When the shoulder joint overruns, a lug on the turret strikes one of two soft metal buffers that travel with the arm. Your part holds both buffers and passes the blow into the reducer.

Datum: the front face of the reducer's flange, the joint's axis, and a middle line.

- Flange: 325 mm across and 30 thick; it may be drilled. A body 280 mm across stands ahead of it.
- Sixteen M12 screws on a 303 circle, at ±11.25°, ±33.75° and so on from the middle line. Heads are 18 across and 12 high. Longer screws may be used.
- Buffers: 30 × 30 × 80 mm, lying square to the radius, centres at radius 156.5 and ±31°. They are renewed after a crash, each by one M4 screw.
- Room: out to radius 178, and 59 mm high.

The blow reaches 180 kN along either buffer. 200 a year.

A block milled from 42CrMo4 in two set-ups gives a solid backing at this load. It is a ring sector from radius 141 to 176, just outside the reducer's body.

The middle is a head 43 mm high, whose end faces back the buffers over their full height. At each end a ledge runs out 30 mm under the buffer and carries its M4 thread. The ledge is 13 mm high, so the rest of the buffer passes 1 mm over the next M12 head.

Screws alone shouldn't take the blow sideways. Four hardened 12 mm pins at ±3.75° and ±22.5° carry it into the flange, 180 / 4 = 45 kN each on average. The blow passes 32 mm outside their centre, so the outermost takes about 78 kN, or 690 MPa in shear. The inner two sit in blind holes under the head. The outer two go through the ledges, and the buffers shut them in.

Two of the reducer's own screws, at ±11.25°, pass through 13.5 mm holes and hold the dog down.

The model, in CadQuery:

```python
"""J2 stop dog."""

import math
import cadquery as cq

POINT = 0.3  # length of a drill's point, in diameters

# screw circle of the reducer's case
CASE_PCD = 303
CASE_COUNT = 16
CASE_CLEARANCE = 13.5  # M12

# the buffer's middle lies at that radius, and at that angle from the middle of its dog
BUFFER_HIGH = 30
BUFFER_LONG = 80
BUFFER_RADIUS = 156.5
BUFFER_ANGLE = 31
BUFFER_SCREW = 4
BUFFER_SCREW_IN = 7

INNER = 141
OUTER = 176
LEDGE_LENGTH = 30
HEAD_PIN_ANGLE = 3.75
LEDGE_PIN_ANGLE = 22.5
LEDGE = 13
DOG_PIN = 12
DOG_PIN_SUNK = 12.5
DOG_TOP = LEDGE + BUFFER_HIGH


def polar(r, angle):
    return r * math.cos(math.radians(angle)), r * math.sin(math.radians(angle))


def both_sides(r, angle):
    return [polar(r, -angle), polar(r, angle)]


def sector(inner, outer, half, grow, height):
    """Part of a ring; its ends lie at that angle, each moved outward by grow."""
    inner_ends, outer_ends = [both_sides(r, half + math.degrees(math.asin(grow / r))) for r in (inner, outer)]
    return (
        cq.Workplane("XY")
        .moveTo(*inner_ends[0])
        .threePointArc((inner, 0), inner_ends[1])
        .lineTo(*outer_ends[1])
        .threePointArc((outer, 0), outer_ends[0])
        .close()
        .extrude(height)
        .edges("|Z")
        .fillet(1)
    )


ledges = sector(INNER, OUTER, BUFFER_ANGLE, LEDGE_LENGTH - BUFFER_LONG / 2, LEDGE)
head = sector(INNER, OUTER, BUFFER_ANGLE, -BUFFER_LONG / 2, DOG_TOP)
part = cq.Workplane("XY").union(ledges).union(head)

# A pin's hole is blind under the dog's head. In a ledge it goes through, and the buffer shuts it.
pin_hole = (
    cq.Workplane("XZ")
    .polyline([(0, 0), (DOG_PIN / 2, 0), (DOG_PIN / 2, DOG_PIN_SUNK), (0, DOG_PIN_SUNK + POINT * DOG_PIN)])
    .close()
    .revolve(360, (0, 0), (0, 1))
)
for x, y in both_sides(CASE_PCD / 2, HEAD_PIN_ANGLE):
    part = part.cut(pin_hole.translate((x, y, 0)))

ledge_pins = (
    cq.Workplane("XY")
    .pushPoints(both_sides(CASE_PCD / 2, LEDGE_PIN_ANGLE))
    .circle(DOG_PIN / 2)
    .extrude(LEDGE + 1)
)

# the buffers' screws stand at the ends that face each other
screw_offset = BUFFER_LONG / 2 - BUFFER_SCREW_IN
screw_radius = math.hypot(BUFFER_RADIUS, screw_offset)
screw_angle = BUFFER_ANGLE - math.degrees(math.atan2(screw_offset, BUFFER_RADIUS))
buffer_screws = (
    cq.Workplane("XY")
    .pushPoints(both_sides(screw_radius, screw_angle))
    .circle(BUFFER_SCREW / 2)
    .extrude(LEDGE + 2)
)

case_screws = (
    cq.Workplane("XY")
    .pushPoints(both_sides(CASE_PCD / 2, 180 / CASE_COUNT))
    .circle(CASE_CLEARANCE / 2)
    .extrude(DOG_TOP + 1)
)

result = part.cut(ledge_pins).cut(buffer_screws).cut(case_screws)
```
